This plate lies on a bearing housing and ties together a gear, its motor and an encoder. Datum: the gear's axis and the housing's top face.

- Housing: 74 mm across, M4 threads on a 64.5 mm circle at 45°, 3 mm dowels at (0, ±32.25), 4.5 mm proud. The 55 mm bearing is flush with the top and must be held down.
- An 86 mm gear turns above. Its teeth start at 6 mm; its 38 mm hub reaches down to the datum.
- Motor carrier: a 58 mm wide, 4.76 mm thick tongue from x = 37.5 to 98, level with the plate. Its 80 mm wide ears lie on top, with M4 screws at (46, ±35) and (86, ±35). It slides 0.75 mm either way along x to set the mesh.
- Encoder bridge: M4 screws at (-52, ±15) and (16, 49), 4 mm dowels at (-53, 0) and (4, 46.5).
- Tooth force: 190 N. 60 a year.

The plate is flat, so its outline is laser cut from 4.76 mm 6061. That equals the tongue's thickness, as the ears need, and leaves 1.2 mm under the gear's teeth. The holes that set positions are then cut in one set-up on the mill, because the encoder gap depends on them and can't be adjusted. The gear mesh can: the carrier's slide sets it.

A 50 mm hole clears the gear's hub and laps the bearing's outer ring by 2.5 mm, which holds it down. The four housing screws are countersunk, since the gear turns over them.

One housing dowel gets a round hole. The other gets a slot 1 mm longer than wide that points at the first, so a distance error of 0.5 mm either way strains nothing.

Toward the motor the plate becomes a fork, 82 mm wide outside. Its prongs guide the tongue with 0.2 mm a side and are tapped for the carrier's screws, all outside the gear's rim.

The part in FreeCAD (millimetres):

```python
"""Pan motor plate. Carries the bridge and, in its fork, the motor's carrier; it holds the upper bearing in its seat."""

import math
import FreeCAD as App
import Part
from FreeCAD import Vector

CLEAR = {2: 2.4, 3: 3.4, 4: 4.5, 5: 5.5, 6: 6.6, 8: 9, 10: 11, 12: 13.5}
SUNK = {3: 6.8, 4: 9, 5: 11.3}  # countersinks for ISO 10642
SLIP = 0.03
SEAT_PRESS = 0.024
DOWEL = (3, 10)  # ISO 2338
DOWEL_SLOT = 1  # the second dowel of a pair stands in a slot that is so much longer than wide


def corners(dx, dy, x=0, y=0):
    return [(x + i * dx / 2, y + j * dy / 2) for i in (-1, 1) for j in (-1, 1)]


def ring_of(d, count, start=0):
    turns = [math.radians(start + 360 * k / count) for k in range(count)]
    return [(d / 2 * math.cos(a), d / 2 * math.sin(a)) for a in turns]


PAN_TOP_SCREWS = ring_of(64.5, 4, 45)
PAN_DOWELS = ring_of(64.5, 2, 90)
PAN_PLATE_T, PAN_PLATE_HOLE, FORK_X, FORK_W, FORK_PLAY = 4.76, 50, (36.5, 96), 82, 0.2
CARRIER_TONGUE = 58
CARRIER_SCREWS = corners(40, 70, x=66)
SPACERS = [(-52, -15), (-52, 15), (16, 49)]
BRIDGE_DOWELS, BRIDGE_DOWEL = [(-53, 0), (4, 46.5)], (4, 30)


def dowel_slot(dowels, d):
    """Takes the second of two dowels. It points at the first, and so clocks its piece however their distance scatters."""
    (x0, y0), (x1, y1) = dowels
    r = (d + SLIP) / 2
    along = Vector(x1 - x0, y1 - y0, 0).normalize()
    across = Vector(-along.y, along.x, 0)
    a = Vector(x1, y1, 0) - along * (DOWEL_SLOT / 2)
    b = Vector(x1, y1, 0) + along * (DOWEL_SLOT / 2)
    return Part.Face(Part.Wire([
        Part.LineSegment(a - across * r, b - across * r).toShape(),
        Part.Arc(b - across * r, b + along * r, b + across * r).toShape(),
        Part.LineSegment(b + across * r, a + across * r).toShape(),
        Part.Arc(a + across * r, a - along * r, a - across * r).toShape(),
    ]))


def sunk_hole(x, y, r, sunk_r):
    """A through hole with a 90 degree countersink at the plate's top."""
    z = PAN_PLATE_T - (sunk_r - r)
    shank = Part.makeCylinder(r, z, Vector(x, y, 0))
    return shank.fuse(Part.makeCone(r, sunk_r, sunk_r - r, Vector(x, y, z)))


(root, tip), outer, inner = FORK_X, FORK_W / 2, CARRIER_TONGUE / 2 + FORK_PLAY
outline = [(-60, -23), (-26, -outer), (tip, -outer), (tip, -inner), (root, -inner), (root, inner), (tip, inner), (tip, outer),
           (root, outer), (24, 57), (6, 57), (-26, 37), (-60, 23)]
plate = Part.Face(Part.makePolygon([Vector(x, y, 0) for x, y in outline + outline[:1]])).extrude(Vector(0, 0, PAN_PLATE_T))
plate = plate.makeFillet(3, [e for e in plate.Edges if e.BoundBox.ZLength > PAN_PLATE_T / 2])

holes = [Part.makeCylinder(PAN_PLATE_HOLE / 2, PAN_PLATE_T)]
holes += [sunk_hole(x, y, CLEAR[4] / 2, SUNK[4] / 2) for x, y in PAN_TOP_SCREWS]
for d, spots in ((4, SPACERS + CARRIER_SCREWS), (DOWEL[0] + SLIP, PAN_DOWELS[:1]), (BRIDGE_DOWEL[0] - SEAT_PRESS, BRIDGE_DOWELS)):
    holes += [Part.makeCylinder(d / 2, PAN_PLATE_T, Vector(x, y, 0)) for x, y in spots]
holes.append(dowel_slot(PAN_DOWELS, DOWEL[0]).extrude(Vector(0, 0, PAN_PLATE_T)))

result = plate.cut(holes)
Part.show(result)
```
